Two side tubes run forward from the ends of a cross tube and carry the cradle of a drone's laser scanner. Each corner is held by a pair of plates, one above and one below; all four should be the same piece.

Datum: where the two tube axes meet. x points outward along the cross tube, y to the rear.
- Tubes are 25 mm in diameter. Collars 30 mm deep fill the space between the plates.
- Collars sit on the cross tube at x = −17 and −42, on the side tube at y = −27 and −53. Each has two M3 bolts, 16 mm either side of its tube.
- A cradle plate swings past between x = −36 and −34, and reaches back to y = −21.8.
- Load per corner: about 100 N down, 120 mm in front of the cross tube, in a hard landing.

The corner must stay square. 120 plates a year, as light as possible.

The load bends the corner with 100 N × 120 mm = 12 N m. Two plates, 32 mm apart between their middles, take that as 375 N of pull above and push below. Flat sheet does this well: 2 mm of 7075, milled and anodised.

The plate is an L that reaches 5.5 mm past the outer bolts. Its outer corner is cut off, as no bolt needs it. Each leg has a window between its bolts. At the side leg's window 23 mm of the 43 mm width remains, so the stress is about 8 MPa. The cross leg bears more, as its collars sit 17 and 42 mm to the side of the pull and it bends in its own plane. If it takes all of that, the far collar holds 375 N × 17 / 25 = 255 N, and the two strips beside the window, about 10 mm wide, see roughly 60 MPa. 7075-T6 yields at nearly 500 MPa.

A straight front edge on the cross leg would lie at y = −21.5 and all but touch the swinging cradle plate. A shallow notch there moves the edge back to about −18 and gives over 2 mm of clearance.

All holes are plain and nothing is countersunk, so the same piece turned over serves the other side.

The part in FreeCAD (millimetres):

```python
"""Corner plate.

x and y are the brief's. z = 0 is the plate's lower face, which lies 15 mm above the tube axes when it is the upper plate of the right-hand corner.
"""

import math
import FreeCAD as App
import Part
from FreeCAD import Vector

CLAMP_SPAN = 32
THICK = 2
EDGE = CLAMP_SPAN / 2 + 5.5  # tube axis to the edge of a clamp plate
HOLE = 3.2
SPACER = 3
FLANGE_Z = 25
YOKE_HALF = 146
CORNER_CROSS, CORNER_SIDE = (-42, -17), (-27, -53)
BAR_T = 6
CHEEK_X = YOKE_HALF - FLANGE_Z - BAR_T - SPACER - THICK  # inner faces
CHEEK_NOTCH, NOTCH_SIDE = 4.5, 3  # in the corner plates' front edge, for a cheek (the cradle plate) that is raised in its slots and tilted ahead


def polar(r, angle):
    return r * math.cos(math.radians(angle)), r * math.sin(math.radians(angle))


def turned(points, angle, about=(0, 0)):
    """Points (x, y) turned about the origin, then moved to a place."""
    c, s = polar(1, angle)
    return [(about[0] + x * c - y * s, about[1] + x * s + y * c) for x, y in points]


def square(x, y=None):
    return [(a * x / 2, b * (y or x) / 2) for a, b in ((1, 1), (-1, 1), (-1, -1), (1, -1))]


def bolts(stations, angle=0, about=(0, 0)):
    """Bolt holes of the clamps on a tube that runs at this angle."""
    return turned([(s, side * CLAMP_SPAN / 2) for s in stations for side in (-1, 1)], angle, about)


def outline(corners, radius=4):
    """A polygon with round corners; a corner (x, y, r) has a radius of its own."""
    spots, arcs = [Vector(c[0], c[1], 0) for c in corners], []
    for k, p in enumerate(spots):
        r = corners[k][2] if len(corners[k]) > 2 else radius
        a, b = (spots[k - 1] - p).normalize(), (spots[(k + 1) % len(spots)] - p).normalize()
        half = math.acos(a.dot(b)) / 2
        back = r / math.tan(half)
        arcs.append((p + a * back, p + (a + b).normalize() * (r / math.sin(half) - r), p + b * back))
    edges = []
    for k, arc in enumerate(arcs):
        edges.append(Part.LineSegment(arcs[k - 1][2], arc[0]).toShape())
        edges.append(Part.Arc(*arc).toShape())
    return Part.Face(Part.Wire(edges))


def window(corners, radius=3):
    return outline(corners, radius).extrude(Vector(0, 0, THICK))


def holes(spots, d=HOLE):
    return [Part.makeCylinder(d / 2, THICK, Vector(x, y, 0)) for x, y in spots]


inner, front, cheek = CORNER_CROSS[0] - 5.5, CORNER_SIDE[1] - 5.5, CHEEK_X - YOKE_HALF
notch = [(cheek - NOTCH_SIDE, -EDGE, 2), (cheek, CHEEK_NOTCH - EDGE, 3)]
plate = outline([(EDGE, -EDGE), (-10, EDGE), (inner, EDGE), (inner, -EDGE), *notch, (-EDGE, -EDGE - 4), (-EDGE, front), (EDGE, front)], 5)
plate = plate.extrude(Vector(0, 0, THICK))
cuts = holes(bolts(CORNER_CROSS) + bolts(CORNER_SIDE, 90))
cuts.append(window([(-37, 10), (-37, -10), (-8, -10), (-2, -22), (13, -22), (-11, 10)], 3))
cuts.append(window(turned(square(20, 16), 0, (0, sum(CORNER_SIDE) / 2)), 5))

result = plate.cut(cuts)
Part.show(result)
```
